Under a crop-spraying drone, a spinning disc breaks liquid into droplets, and this housing holds the disc's motor, sealed to IP67, 36 mm across and 42 mm long with a gasket on its lower face, dry above the liquid. With its top face as datum and depths downward, a two-part lance closes round it with a groove 57.4 mm across and 3 mm deep, a 54 mm bore below that, and two 5.9 mm keys and two 2.9 mm screws (6.5 mm down) on opposite sides; on the same line lie the motor's two M3 holes, 25 mm apart, and two 2.9 mm screws, 37 mm down, that hold a feed cap whose 49 mm bore starts at 33 mm and is filled with unpressurised crop chemicals. The 8 mm shaft leaves downward at up to 14,000 rpm with 0.4 N m at peak, and 100,000 housings are made a year.

What matters here is keeping liquid away from the motor while holding it in line with the disc. I mould a cup in glass-filled nylon: stiff, light at the end of a lance, and with every joint formed in the tool except four drilled screw pilots.

The motor stands on a 2.5 mm floor, 39.5 mm down, with a 12 mm hole for its shaft; the motor's face gasket keeps liquid that enters this and the screw holes out of the cup, and the motor's own seal keeps it from creeping in along the turning shaft. Below the floor a 45.6 mm spigot carries a 45 × 2 mm O-ring, which seals in the feed cap's bore. The cap's screws enter above that ring, on the dry side.

At the top a flange 57.2 mm across and 3 mm high drops into the lance's groove and carries the weight. Two 6 mm notches take the keys, so motor torque cannot turn the housing.

The wall is about 2.2 mm. It thickens inward only on the two sides where the screws bite, and still clears the motor by 0.3 mm.

The part in FreeCAD (millimetres):

```python
"""Atomizer housing."""

import math
import FreeCAD as App
import Part
from FreeCAD import Vector

BOTH = (1, -1)


def tan(degrees):
    return math.tan(math.radians(degrees))


COVE = 1.2
HEAD_R = 27
HEAD_FLOOR = -42
HEAD_JOINT = -33
HEAD_SCREW_Z = -37
HEAD_TOP_SCREW = -6.5
HEAD_MOTOR_SCREWS = [(0, side * 12.5) for side in BOTH]


def outline(corners):
    """A face in the XZ plane through corners (x, z) or (x, z, radius)."""
    spots = [Vector(c[0], 0, c[1]) for c in corners]
    turns = []
    for before, here, after, corner in zip(spots[-1:] + spots, spots, spots[1:] + spots[:1], corners):
        if len(corner) < 3:
            turns.append([here])
            continue
        a, b = (before - here).normalize(), (after - here).normalize()
        half = a.getAngle(b) / 2
        reach = corner[2] / math.tan(half)
        middle = (a + b).normalize() * (corner[2] * (1 / math.sin(half) - 1))
        turns.append([here + a * reach, here + middle, here + b * reach])
    edges = []
    for turn, following in zip(turns, turns[1:] + turns[:1]):
        if len(turn) == 3:
            edges.append(Part.Arc(*turn).toShape())
        edges.append(Part.LineSegment(turn[-1], following[0]).toShape())
    return Part.Face(Part.Wire(edges))


def ring(profile):
    """A profile (radius, z) revolved about Z."""
    return outline(profile).revolve(Vector(0, 0, 0), Vector(0, 0, 1), 360)


def span(x0, x1, y0, y1, z):
    return Part.makePolygon([Vector(x0, y0, z), Vector(x1, y0, z), Vector(x1, y1, z), Vector(x0, y1, z), Vector(x0, y0, z)])


def pad(x0, x1, y0, y1, start, end, draft):
    """A rectangle at start, extruded to end; with draft it narrows on the way."""
    inset = (end - start) * tan(draft)
    return Part.makeLoft([span(x0, x1, y0, y1, start),
                          span(x0 + inset, x1 - inset, y0 + inset, y1 - inset, end)], True, True)


def around(solid, first=0):
    return [solid.rotated(Vector(0, 0, 0), Vector(0, 0, 1), first + turn) for turn in (0, 180)]


def drill(y, z, d, depth):
    """Holes from both sides toward the axis, starting 0.5 outside y."""
    return [Part.makeCylinder(d / 2, depth + 0.5, Vector(0, side * (y + 0.5), z), Vector(0, -side, 0)) for side in BOTH]


HEAD_KEY = Part.makeBox(6, 2.5, 3, Vector(-3, HEAD_R, -3))
HEAD_BORES = drill(HEAD_R - 2, HEAD_SCREW_Z, 2.3, 7)
HEAD_TOP_BORES = drill(HEAD_R, HEAD_TOP_SCREW, 2.3, 7)

r = HEAD_R
housing = ring([(r - 2.2, 0), (r + 1.6, 0), (r + 1.6, -3), (r, -3), (r - 0.4, HEAD_JOINT), (r - 2.62, HEAD_JOINT), (r - 2.77, HEAD_FLOOR),
                (22.82, HEAD_FLOOR), (22.78, HEAD_FLOOR - 3), (21, HEAD_FLOOR - 3), (20.9, HEAD_FLOOR, COVE), (6, HEAD_FLOOR),  # seat of a 45 x 2 O-ring
                (6, HEAD_FLOOR + 2.5), (r - 5, HEAD_FLOOR + 2.5, COVE), (r - 4.8, HEAD_JOINT + 1), (r - 2.6, HEAD_JOINT + 3.5, COVE)])
housing = housing.multiFuse(around(pad(18.3, r - 3.5, -2.9, 2.9, HEAD_FLOOR + 2, HEAD_JOINT, 1), 90)).removeSplitter()
housing = housing.multiFuse(around(pad(21.2, r - 1.2, -2.6, 2.6, HEAD_JOINT, -1, 0.6), 90)).removeSplitter()
housing = housing.cut([Part.makeCylinder(3.4 / 2, -HEAD_FLOOR, Vector(x, y, HEAD_FLOOR)) for x, y in HEAD_MOTOR_SCREWS])
housing = housing.cut(around(HEAD_KEY))  # notches for the lance's keys
housing = housing.cut(HEAD_BORES + HEAD_TOP_BORES)

result = housing.removeSplitter()
Part.show(result)
```
